- Wall that holds heating water around a resin vessel; three per machine, 120 a year.
- Datum: the vessel's axis and the top of the base plate. The vessel is 340 mm across outside and 400 mm high.
- The base plate below and a flat ring above, 400 mm apart, close the water space. Both are 304 stainless.
- An immersion heater screws up through the base at radius 188 mm. Its hole in the base is 34 mm across, and its elements form a bundle 25 mm across.
- The outer shell's inside is 456 mm across; at least 15 mm of foam must fit between.
- Water and glycol at up to 85 °C, vented, with about 0.6 m of head.

The heater's hole sets the diameter. It reaches from radius 171 to 205 mm, and the wall must stand outside it. With 416 mm outside and a 2 mm wall, the inside is at radius 206 mm. That leaves a 36 mm water gap, 5.5 mm on each side of the elements, and 20 mm for foam.

Pressure hardly matters: 0.006 MPa x 206 / 2 gives 0.6 MPa of hoop stress. The 2 mm is there for rolling and TIG welding without burning through. I choose 304 to match the base and ring, and because warm water stands against it for years.

Tube of this size isn't a stock item, so a blank about 1,301 x 400 mm is laser cut, rolled and butt welded along one seam. There are no ports in the wall; whatever enters the water comes through the base or the ring.

CAD program (build123d, mm):

```python
"""Tank jacket."""

from build123d import *

TANK_D = 460
TANK_H = 400
TANK_WALL = 2
RIM_T = 10
JACKET_D = 416
LINER_D = 340


def circles(base, d, points=((0, 0),), bore=0):
    with BuildSketch(base) as sketch:
        with Locations(*points):
            Circle(d / 2)
            if bore:
                Circle(bore / 2, mode=Mode.SUBTRACT)
    return sketch.sketch


def level(z):
    return Plane.XY.offset(z)


SHELLS = {"Tank shell": (TANK_D, TANK_H + RIM_T - 3), "Tank jacket": (JACKET_D, TANK_H), "Tank liner": (LINER_D, TANK_H)}
name = "Tank jacket"

d, high = SHELLS[name]
with BuildPart() as wall:
    extrude(circles(level(0), d, bore=d - 2 * TANK_WALL), high)

result = wall.part
```
